Design the piston for a 25 mm air cylinder in a gripper, stroke 6.4 mm, 0.7 MPa. Heights are from the flat rear cover on which it stops.

It carries a 21 x 2 O-ring as its seal, a split wear ring (25 x 21.9 x 2.4) and a ring magnet (24 x 14 x 2) that works switches outside the cylinder. An air hole enters between 0.95 and 2.95 and must stay uncovered at the bottom.

The rod comes from above with a 7.96 mm spigot, 5 long, carrying a small O-ring. A 0.91 mm washer lies between its shoulder and the piston, and covers the magnet. An M4 x 12 screw with a 7 mm head, 4 high, joins them from below. One-sided finger loads press the piston against the wall with 116 N. 1,500 a year.

The stop and the air hole fix the lower end: a 15 mm boss, 3.15 mm high, lands on the cover and holds the skirt above the hole. The screw's head sits 0.3 mm deep in a recess in that boss, so it never strikes.

The skirt is 24.6 mm, 0.2 mm off the wall all round; only seal and wear ring touch it. The wear ring takes the 116 N at about 2 MPa. Above it a 13.8 mm hub centres the magnet and stands 0.15 mm higher, which leaves room for epoxy and lets the washer clamp on the hub instead of the brittle magnet.

The 8 mm socket is 4.4 mm deep, so the spigot stays clear of its floor. The screw's recess is only 7.5 mm, too narrow for the spigot, so the piston can't go on upside down. It is turned from 303 stainless, which leaves the field to the switches.

CAD program (CadQuery, mm):

```python
"""Piston."""

from math import radians, tan
import cadquery as cq

LEAD_ANGLE = 20  # of the lead-ins that squeeze a seal on its way in
EDGE = 0.3
BORE_D = 25
PISTON_GROOVE = (21.6, 2.5)
BOSS_D, BOSS_H = 15, 3.15  # stops on the rear cover, with the skirt above the opening airway
PISTON_D = BORE_D - 0.4  # only the wear ring and the seal touch the bore
FIRST_LAND, LAND = 1, 0.8
WEAR_GROOVE = (21.9, 2.5)  # ISO 10766 bearing ring groove for a 25 mm bore
SEAL_GROOVE_Z = BOSS_H + FIRST_LAND + PISTON_GROOVE[1] / 2
WEAR_GROOVE_Z = SEAL_GROOVE_Z + PISTON_GROOVE[1] / 2 + LAND + WEAR_GROOVE[1] / 2
SKIRT_TOP = WEAR_GROOVE_Z + WEAR_GROOVE[1] / 2 + LAND
MAGNET_BORE = 14
MAGNET_T = 2
PISTON_HUB_D, PISTON_H = MAGNET_BORE - 0.2, SKIRT_TOP + MAGNET_T + 0.15  # with room for the magnet's epoxy
SCREW_HOLE_D, SCREW_RECESS_D, SCREW_SEAT = 4.5, 7.5, 4.3  # the recess is too narrow for the rod's spigot
SOCKET_D, SOCKET_DEPTH = 8, 4.4  # the spigot stays clear of its floor
ROD_LEAD = 0.8


def lead(length):
    """Radial rise of a lead-in of this length."""
    return length * tan(radians(LEAD_ANGLE))


def half_section(points):
    """Section of a round piece from (radius, z) corners, to be revolved about Z."""
    return cq.Workplane("XZ").polyline(points).close()


def seal_groove(land_d, groove, z):
    """Corners of an outside O-ring groove centred on z, upward."""
    root_d, width = groove
    return [(land_d / 2, z - width / 2), (root_d / 2, z - width / 2),
            (root_d / 2, z + width / 2), (land_d / 2, z + width / 2)]


r, boss, hub, socket = PISTON_D / 2, BOSS_D / 2, PISTON_HUB_D / 2, SOCKET_D / 2
piston = (
    half_section([(0, 0), (boss - EDGE, 0), (boss, EDGE), (boss, BOSS_H),
                  (r - EDGE, BOSS_H), (r, BOSS_H + EDGE),
                  *seal_groove(PISTON_D, PISTON_GROOVE, SEAL_GROOVE_Z),
                  *seal_groove(PISTON_D, WEAR_GROOVE, WEAR_GROOVE_Z),
                  (r, SKIRT_TOP - EDGE), (r - EDGE, SKIRT_TOP), (hub, SKIRT_TOP),
                  (hub, PISTON_H - EDGE), (hub - EDGE, PISTON_H),
                  (socket + lead(ROD_LEAD), PISTON_H), (socket, PISTON_H - ROD_LEAD),
                  (socket, PISTON_H - SOCKET_DEPTH), (0, PISTON_H - SOCKET_DEPTH)])
    .revolve(360, (0, 0, 0), (0, 1, 0))
    .faces("<Z").workplane(origin=(0, 0, 0))
    .cboreHole(SCREW_HOLE_D, SCREW_RECESS_D, SCREW_SEAT)
)

result = piston
```
